- Job: softens the knock if two links of an industrial robot arm touch by accident. It is no end stop; others take the full-speed run-in.
- One sits on the robot's base, on a flat pad of 62 × 52 mm. Another sits on the moving arm, on a pad of 50 × 60 mm. The same piece must fit both without overhanging.
- Each pad has one M6 thread at its centre: 14 mm deep in the base, and right through a wall of 12.5 mm in the arm, which is hollow. The screws come coated with a compound that locks and seals them.
- It must stand at least 10 mm proud, and nothing hard may lie at its striking face.
- It must not work loose as the arm shakes day and night.
- Surroundings: cement dust, with traces of gear oil.
- 1,600 a year.

A block of 48 × 58 × 12 mm fits both pads, turned by a quarter on one of them. I mould it in NBR, which stands the oil.

One M6 screw has to hold it, and rubber under a screw head creeps until the screw is loose. So the 9.7 mm hole grips a steel sleeve, 10 mm across and 4 mm long, and the screw clamps washer and sleeve hard against the pad. The rubber under the washer is 4.5 mm thick, so it is squeezed by 0.5 mm and can't rattle.

Head and washer lie in a well 19 mm across. The head ends about 3 mm under the striking face, so the rubber is met first.

The sides have 3° of draft and the well opens upward by the same, so the block leaves a two-part mould that parts at its underside. The upper edge is rounded by 3 mm.

CAD program (build123d, mm):

```python
"""Buffer."""

import math
from build123d import *

CENTRE = [(0, 0)]


def polar(radius, angle, centre=(0, 0)):
    return centre[0] + radius * math.cos(math.radians(angle)), centre[1] + radius * math.sin(math.radians(angle))


def ring(radius, angles, centre=(0, 0)):
    return [polar(radius, angle, centre) for angle in angles]


def corners(u0, u1, v0, v1, radius):
    return [(u, v, radius) for u in (u0 + radius, u1 - radius) for v in (v0 + radius, v1 - radius)]


HATCH_AT = (0, -206, 435)
HATCH_SLANT = 7.5
BUFFER = (48, 58, 12)
SEAM_Y = 66
SEAM_SLANT = 18
BUFFER_SLEEVE, BUFFER_WELL = (6.4, 10, 4), 19  # the screw's head lies under the rubber's face
SEAM = Plane(origin=(0, SEAM_Y, 0), x_dir=(*polar(1, SEAM_SLANT), 0), z_dir=(*polar(1, SEAM_SLANT - 90), 0))
HATCH_FACE = Plane(origin=HATCH_AT, x_dir=(1, 0, 0), z_dir=(0, *polar(1, 180 - HATCH_SLANT)))
SIDES = {"X": (Plane.YZ, 1), "Y": (Plane.XZ, -1), "Z": (Plane.XY, 1), "S": (SEAM, -1), "H": (HATCH_FACE, 1)}  # S and H are slanted planes for other parts, unused here
CUT = Mode.SUBTRACT


def across(axis, level):
    """The sketch plane across an axis at that coordinate."""
    plane, sense = SIDES[axis]
    return plane.offset(sense * level)


def toward(way):
    plane, sense = SIDES[way[1]]
    return plane.z_dir * (sense if way[0] == "+" else -sense)


def band(circles, grow=0):
    """The face inside a band drawn round the circles; a tuple of outlines gives their union."""
    if isinstance(circles, tuple):
        first, *others = [band(outline, grow) for outline in circles]
        return first.fuse(*others).clean().face()
    outmost = [max(circles, key=lambda c: c[0] * u + c[1] * v + c[2]) for u, v in ring(1, [k / 2 + 0.1 for k in range(720)])]
    rim = [circle for circle, before in zip(outmost, outmost[-1:] + outmost) if circle != before]
    if not rim:
        u, v, radius = outmost[0]
        return Face(Wire.make_circle(radius + grow, Plane((u, v, 0))))
    leaves = [math.degrees(math.atan2(b[1] - a[1], b[0] - a[0]) - math.acos((a[2] - b[2]) / math.dist(a[:2], b[:2]))) for a, b in zip(rim, rim[1:] + rim)]
    pieces = []
    for circle, after, start, end in zip(rim, rim[1:] + rim, leaves[-1:] + leaves, leaves):
        arc = ring(circle[2] + grow, (start, start + (end - start) % 360 / 2, end), circle)
        pieces += [Edge.make_three_point_arc(*arc), Edge.make_line(arc[-1], polar(after[2] + grow, end, after))]
    return Face(Wire(pieces))


def extruded(axis, outline, start, end, edge=0, draft=0, grow=0):
    """An outline extruded from start to end along the axis, with draft, and rounded at its far edge."""
    way = toward(("+" if end > start else "-") + axis)
    with BuildPart(mode=Mode.PRIVATE) as feature:
        sketch = across(axis, start) * band(outline, grow)
        if draft:
            loft([sketch, across(axis, end) * band(outline, grow - abs(end - start) * math.tan(math.radians(draft)))], ruled=True)
        else:
            extrude(sketch, abs(end - start), dir=way)
        if edge:
            fillet(feature.faces().sort_by(Axis((0, 0, 0), way))[-1].edges(), edge)
    return feature.part


def boss(axis, outline, start, end, mode=Mode.ADD, **options):
    add(extruded(axis, outline, start, end, **options), mode=mode)


def studs(axis, spots, radius, start, end, mode=Mode.ADD, **options):
    add([extruded(axis, [(*spot, radius)], start, end, **options) for spot in spots], mode=mode)


def centred(width, height, radius):
    return corners(-width / 2, width / 2, -height / 2, height / 2, radius)


width, length, height = BUFFER
with BuildPart() as buffer:
    boss("Z", centred(width, length, 7), 0, height, edge=3, draft=3)
    studs("Z", CENTRE, BUFFER_WELL / 2, BUFFER_SLEEVE[2] + 0.5, height, draft=-3, mode=CUT)
    Hole(0.97 * BUFFER_SLEEVE[1] / 2)

result = buffer.part
```
